A gear motor turns a reagent valve back and forth by 90 degrees, and the two shafts can be out of line by 0.6 mm in any direction. This part passes the torque between them without pushing either sideways. Below it is the motor's aluminium driver, whose head is 26 mm across and can be pocketed 7 mm deep to suit. From above, the valve's shaft enters 5.5 mm deep with a steel blade 3 mm thick, milled on a 5.8 mm round end, both flanks chamfered 0.8 mm at the tip. The blade's middle plane lies 0.8 mm beside the shaft's axis, and the pocket may be set over by the same amount. The motor gives 1 N m, and 2 N m when stalled. Nobody can see into the joint when the valve is lowered on. 1,500 a year.

Offset in any direction splits into two directions at right angles, so a floating block handles it: it slides one way in the driver, and the blade slides the other way in the block.

The block is 16 x 14 x 7 mm. It needs 0.8 mm of float either way along its length, a little more than the 0.6 mm asked. Being longer than it is wide, it can't drop into its pocket crosswise.

The slot is 3.1 mm wide and 10 mm long, which gives the blade 0.8 mm either way before it meets the rounded ends. Chamfers of 0.6 mm help to lead the blade in blind. They are on both faces, so the block has no wrong side up. With the block at one end of its float and the shafts 0.6 mm out of line, blade and slot can meet 0.8 + 0.6 = 1.4 mm apart. The slot's chamfer, the blade's own and the play on one side catch 0.6 + 0.8 + 0.05 = 1.45 mm, so neither chamfer may shrink.

At 1 N m each flank of the blade presses with about 1,000 / 4.6 = 220 N, and at the stalled motor's 2 N m with 2,000 / 4.6 = 435 N. Free-cutting brass carries that and slides well on steel and aluminium. Outline and slot are milled in one set-up, so they stay square.

The part in FreeCAD (millimetres):

```python
"""Valve slider. It has no top or front, and is too long to go into its pocket crosswise."""

import math

import FreeCAD as App
import Part
from FreeCAD import Vector


def centred(size):
    return -size[0] / 2, size[0] / 2, -size[1] / 2, size[1] / 2


BLADE = 3
BLADE_SLOT = BLADE + 0.1
SLIDER = (16, 14, 7)
SLIDER_R = 2
SLIDER_LEAD = 0.6
FLOAT = 0.8


def oblong(x0, x1, y0, y1, z, r):
    """A closed wire at height z, with its corners rounded to r."""
    m = r * (1 - math.sqrt(0.5))

    def line(xa, ya, xb, yb):
        return Part.LineSegment(Vector(xa, ya, z), Vector(xb, yb, z)).toShape()

    def arc(xa, ya, xm, ym, xb, yb):
        return Part.Arc(Vector(xa, ya, z), Vector(xm, ym, z), Vector(xb, yb, z)).toShape()

    return Part.Wire([
        line(x0 + r, y0, x1 - r, y0),
        arc(x1 - r, y0, x1 - m, y0 + m, x1, y0 + r),
        line(x1, y0 + r, x1, y1 - r),
        arc(x1, y1 - r, x1 - m, y1 - m, x1 - r, y1),
        line(x1 - r, y1, x0 + r, y1),
        arc(x0 + r, y1, x0 + m, y1 - m, x0, y1 - r),
        line(x0, y1 - r, x0, y0 + r),
        arc(x0, y0 + r, x0 + m, y0 + m, x0 + r, y0),
    ])


SHAFT_TIP = (2.9, 7.5)


def slider_plan():
    return Part.Face(oblong(*centred(SLIDER), 0, SLIDER_R))


def slider_slot(grow=0, z=0):
    r = 1.3 + grow
    return oblong(*centred((BLADE_SLOT + 2 * grow, 2 * (SHAFT_TIP[0] + FLOAT + r))), z, r)


thick = SLIDER[2]
slider = slider_plan().extrude(Vector(0, 0, thick))
slot = Part.makeLoft([slider_slot(grow, z) for grow, z in ((SLIDER_LEAD, 0), (0, SLIDER_LEAD), (0, thick - SLIDER_LEAD), (SLIDER_LEAD, thick))], True, True)

result = slider.cut(slot)
Part.show(result)
```
